Two lifting arms share a welded frame 2.3 m wide, which swings on pins. The hub asked for here houses the bearing at an outer pivot.

- Bearing: spherical plain bearing, 62 mm outside, 22 wide; its ball is 53 mm across and takes a 40 mm pin. It sits at the hub's middle, must not creep sideways, and must be replaceable.
- Fork: two steel plates, 12 mm thick, their middles 56 mm each side of the bearing's middle, with 80.4 mm holes.
- The hub turns between two fixed cheeks 180 mm apart.
- Load: 3.5 kN across the pin, swinging through about 105°.
- The shop cannot bore the finished frame, but can handle the fork by itself.
- Glass dust, indoors. 120 hubs a year.

Welding would pull a finished bearing seat out of round. The hub is therefore turned from S235 tube, welded into its fork, and only then bored, while the fork is still small enough to handle.

It is 80 mm outside, to slip into the plates, and 136 long. That leaves 6 mm beyond each plate for a fillet weld and 22 mm to each cheek.

One end has a 56 mm bore, which clears the ball and leaves a 3 mm shoulder for the bearing. The seat is 61.98 mm, a light press. The bearing enters from the other end through a 63 mm mouth, so it is pressed only over the last stretch. A groove 65 mm across and 2.15 wide takes a standard circlip, and the bearing comes out the way it went in.

The load is small; the bearing and the welds set the sizes.

The part in OpenSCAD (millimetres):

```openscad
// Support hub.

$fn = 180;

HUB_D = 80;
HUB_BORE = 56;
BEARING_D = 62;
BEARING_W = 22;
BEARING_TIGHT = 0.02;
CLIP_D = 65;
CLIP_GROOVE = 2.15;
HANGER_Y = 56;
HANGER_T = 12;

SUPPORT_HUB = 2 * HANGER_Y + HANGER_T + 12;

r = HUB_D / 2;
bore = HUB_BORE / 2;
seat = (BEARING_D - BEARING_TIGHT) / 2;
mouth = BEARING_D / 2 + 0.5;
groove = CLIP_D / 2;
z = SUPPORT_HUB / 2;
w = BEARING_W / 2;

// Revolves (radius, z) points about z.
module turn(profile) {
    rotate_extrude()
        polygon(profile);
}

turn([
    [bore, -w],
    [bore, 1 - z],
    [bore + 1, -z],
    [r - 1, -z],
    [r, 1 - z],
    [r, z - 1],
    [r - 1, z],
    [mouth + 1, z],
    [mouth, z - 1],
    [mouth, w + 7],
    [seat, w + 5],
    [seat, w + CLIP_GROOVE],
    [groove, w + CLIP_GROOVE],
    [groove, w],
    [seat, w],
    [seat, -w]
]);
```
